A cart's switchgear should be wired on the bench and go into its control box as one unit. Design the plate that carries it. Positions in mm from the plate's centre.

- **Box:** four M4 standoffs at (±150, ±80). The plate must pass an opening of 344 x 197, with a 3 mm thick door-stay lug under its top edge, and cable nuts need everything below y = -95.
- **M4 screws from the front only:** controller (57 and 117, -62 and 66); contactor (-13, -41), (17, 31); converter (-66, 67), (10, 67); resistor (-35, -72), (19, -72); breaker rail (-63, -15), (-33, -15).
- **Circuit board:** six clinched M3 standoffs for 4.2 mm holes, x = -147 and -85, y = -65, 17 and 65.

The devices weigh about 2 kg and feel the knocks of a rail cart meeting its end stops. 60 a year.

With the back out of reach once the plate is in the box, nuts are no use, so the device screws go into threads in the plate. That settles the thickness: 4 mm of S235 gives an M4 thread more than five turns. It is also stiff enough for 2 kg on four posts.

The plate is 312 x 172 mm. That passes the opening with 16 mm to spare on each side and, under the lug, 11 mm above and below, and its lower edge at -86 stays clear of the cable nuts.

It is laser-cut with 4 mm corner radii. The twelve device holes are tapped M4, the four corner holes are 4.5 mm for clearance, and six 4.2 mm holes take the board's clinched standoffs. Zinc plating protects it without filling the threads as paint would.

The model, in build123d:

```python
"""Mounting panel."""

from build123d import *

PANEL_W = 312
PANEL_H = 172
PANEL_T = 4
PANEL_SCREWS = [(x, y) for x in (-150, 150) for y in (-80, 80)]
STANDOFF_D = {3: 4.2, 4: 7.1}
CONTROLLER_AT, CONTROLLER_SCREWS = (87, 2), ((-30, -64), (30, -64), (-30, 64), (30, 64))
CONTACTOR_AT, CONTACTOR_SCREWS = (2, -5), ((-15, -36), (15, 36))
CONVERTER_AT, CONVERTER_SCREWS = (-28, 67), ((-38, 0), (38, 0))
RESISTOR_AT, RESISTOR_SCREWS = (-8, -72), ((-27, 0), (27, 0))
RAIL_AT = (-48, -15)
RAIL_SCREWS = ((-15, 0), (15, 0))
BOARD_AT = (-116, 0)
BOARD_SCREWS = [(x, y) for x in (-31, 31) for y in (-65, 17, 65)]
PANEL_TAPS = [(at[0] + x, at[1] + y) for at, holes in ((CONTROLLER_AT, CONTROLLER_SCREWS), (CONTACTOR_AT, CONTACTOR_SCREWS), (CONVERTER_AT, CONVERTER_SCREWS),
                                                         (RESISTOR_AT, RESISTOR_SCREWS), (RAIL_AT, RAIL_SCREWS)) for x, y in holes]
BOARD_POSTS = [(BOARD_AT[0] + x, BOARD_AT[1] + y) for x, y in BOARD_SCREWS]
CLEARANCE = {3: 3.4, 4: 4.5, 5: 5.5, 6: 6.6, 8: 9, 10: 11, 12: 13.5, 16: 17.5}

with BuildPart() as panel:
    with BuildSketch():
        RectangleRounded(PANEL_W, PANEL_H, 4)
    extrude(amount=PANEL_T)
    for holes, diameter in ((PANEL_SCREWS, CLEARANCE[4]), (PANEL_TAPS, 4), (BOARD_POSTS, STANDOFF_D[3])):
        with Locations(*holes):
            Hole(diameter / 2)

result = panel.part
```
